A 65 kg walking robot stands on four of these under each foot. They give grip and soften the step.

- Mating face: the flat aluminium underside of the sole.
- Room, from the pad's centre: the sole ends 22 mm away lengthwise and 27 mm away sideways. Toward the middle of the foot a screw head begins 29 mm away.
- These screw heads stand 2.4 mm out of the sole and must never touch the floor.
- Load: up to 640 N on one pad, when the robot balances over a corner of its foot.
- Dry, smooth laboratory floors that must not be scratched.
- All eight must be alike, so that the foot stands level.
- 80 a year.

Grip on a smooth dry floor asks for soft rubber, and natural rubber also stands up to scuffing. At 80 a year a mould isn't worth its price. Sheet of one thickness, cut by laser, gives pads that are alike in the one size that matters, their height.

The pad is 44 mm wide and 40 mm long, which nearly fills the corner of the sole and leaves 2 mm to its end and 5 mm to its side. With its corners rounded to 8 mm it has about 1,700 mm² of contact. The whole robot on one pad presses with 640 / 1,700 = 0.38 MPa, a light load for rubber. The round corners also give a peel no sharp point to start from.

It is 6 mm thick. That holds the screw heads 3.6 mm off the floor, far more than the pad can be squeezed by this load. The plain flat back is bonded to the sole.

The model, in CadQuery:

```python
"""Sole pad."""

import cadquery as cq

SOLE_PAD = (44, 40, 6)


def make_slab(long, wide, thick, radius=0):
    """The pad, standing on the floor at z = 0, with the sole on top of it. Here long is its size across the foot, along x, and wide its size along the foot."""
    slab = cq.Workplane("XY").rect(long, wide).extrude(thick)
    if radius:
        slab = slab.edges("|Z").fillet(radius)
    return slab


result = make_slab(*SOLE_PAD, 8)
```
